A therapist presses a floor pedal to free a sliding carriage, often without looking down. This is the surface under the shoe.

- It lies on a steel arm 32 mm wide and 10 mm thick.
- The arm has two M6 threads on its centreline, 12 and 46 mm from its outer end.
- A carriage skirt passes across the arm, 74 mm inward from that end. Nothing may touch it.
- The shoe may land up to 100 mm to either side of the arm, with a person's weight of 800 N.
- Wet or dusty soles must not slip, and the toe must not slide into the carriage's path.
- Floors are mopped daily.
- 1,200 are needed each year.

Stepping 100 mm off centre puts 800 N at 84 mm from the arm's edge, or 67 Nm. A flat 76 × 4 mm strip would see about 330 MPa, far past the yield of 5052 aluminium. A lip along the inner edge, 22 mm high overall, brings that down to about 150 MPa in bending, at the lip's top; an L-shaped section bends askew, which is counted in. The same lip stops the toe before it reaches the carriage, from which it keeps 6 mm.

As drawn, the tread is still too weak. A shoe midway across it also twists it, with 800 N at 36 mm from the middle of the lip's thickness, or 29 Nm. That adds about 57 MPa of shear, which makes 180 MPa in all, and 5052-H32 is sure to bear only 160. The sheet must be 5 mm thick: bending then gives about 123 MPa and twist 37, or 138 in all.

The tread is 240 mm long, so a shoe finds it easily. It is punched on a turret, which also embosses the grip: twelve bars 1.5 mm high, in four groups of three at alternating 45 degrees, so that one group always lies across the slip. Then the lip is folded. 5052 takes both without cracking and does not rust under a mop. The outer corners have an 8 mm radius.

CAD program (build123d, mm):

```python
"""Pedal tread. z = 0 is the arm's top; y runs from the lip's inner face outward, away from the carriage, and the arm's outer end lies at y = 68.
TREAD_Y and TREAD_SCREWS are measured along the arm from a point 268 inward of that end."""

from functools import cache
from math import radians, tan
from build123d import *

Z = Vector(0, 0, 1)
BOTH = (-1, 1)
CLEAR = {3: 3.4, 4: 4.5, 5: 5.5, 6: 6.6, 8: 9, 10: 11, 12: 13.5}  # ISO 273 medium
TREAD_L, TREAD_Y, TREAD_W, TREAD_T, TREAD_SCREWS = 240, 200, 76, 4, (222, 256)


def place(origin, z=Z, x=None):
    """The place whose z axis, and x axis if given, point those ways."""
    return Location(Plane(origin, z_dir=z) if x is None else Plane(origin, x_dir=x, z_dir=z))


def pin(points, way, d, length, mode=Mode.ADD):
    """Cylinders that start at the points and run along way."""
    with Locations(*[place(p, way) for p in points]):
        Cylinder(d / 2, length, align=(Align.CENTER, Align.CENTER, Align.MIN), mode=mode)


def hole(points, way, d, depth):
    pin(points, way, d, depth, Mode.SUBTRACT)


def folded(points, t, plane=Plane.XY):
    """The section of a strip t thick; its centre line runs through (u, v), with (u, v, inside radius) at each bend."""
    at = [Vector(p[:2]) for p in points]
    ways = [(b - a).normalized() for a, b in zip(at, at[1:])]
    across = [Vector(-w.Y, w.X) * t / 2 for w in ways]
    with BuildSketch() as sketch:
        with BuildLine():
            for side in BOTH:
                last = at[0] + across[0] * side
                for k, p in enumerate(points[1:-1]):
                    back = (p[2] + t / 2) * tan(radians(ways[k].get_angle(ways[k + 1])) / 2)
                    start = at[k + 1] - ways[k] * back + across[k] * side
                    Line(last, start)
                    last = at[k + 1] + ways[k + 1] * back + across[k + 1] * side
                    TangentArc(start, last, tangent=ways[k])
                Line(last, at[-1] + across[-1] * side)
            for k in (0, -1):
                Line(at[k] - across[k], at[k] + across[k])
        make_face()
    return plane * sketch.sketch


TREAD_LIP, TREAD_R, RIB_L, RIB_W, RIB_H, RIB_PITCH = 22, 8, 30, 5.5, 1.5, 15
TREAD_RIBS = [Pos(x, 43) * Rot(0, 0, turn) * Pos(0, k * RIB_PITCH) for x, turn in ((-90, 45), (-30, -45), (30, 45), (90, -45)) for k in (-1, 0, 1)]


@cache
def make_pedal_tread():
    with BuildPart() as part:
        extrude(folded([(TREAD_T / 2, TREAD_LIP), (TREAD_T / 2, TREAD_T / 2, TREAD_T), (TREAD_W, TREAD_T / 2)], TREAD_T, Plane.YZ), TREAD_L / 2, both=True)
        fillet(part.edges().filter_by(Axis.Z).group_by(Axis.Y)[-1], TREAD_R)
        for z, mode in ((TREAD_T, Mode.ADD), (0, Mode.SUBTRACT)):
            with BuildSketch(Plane.XY.offset(z)):
                with Locations(*TREAD_RIBS):
                    RectangleRounded(RIB_L + 2 * RIB_H, RIB_W + 2 * RIB_H, 1 + RIB_H)
            extrude(amount=RIB_H, taper=45, mode=mode)
        hole([(0, y - TREAD_Y) for y in TREAD_SCREWS], Z, CLEAR[6], TREAD_T)
    return part.part


result = make_pedal_tread()
```
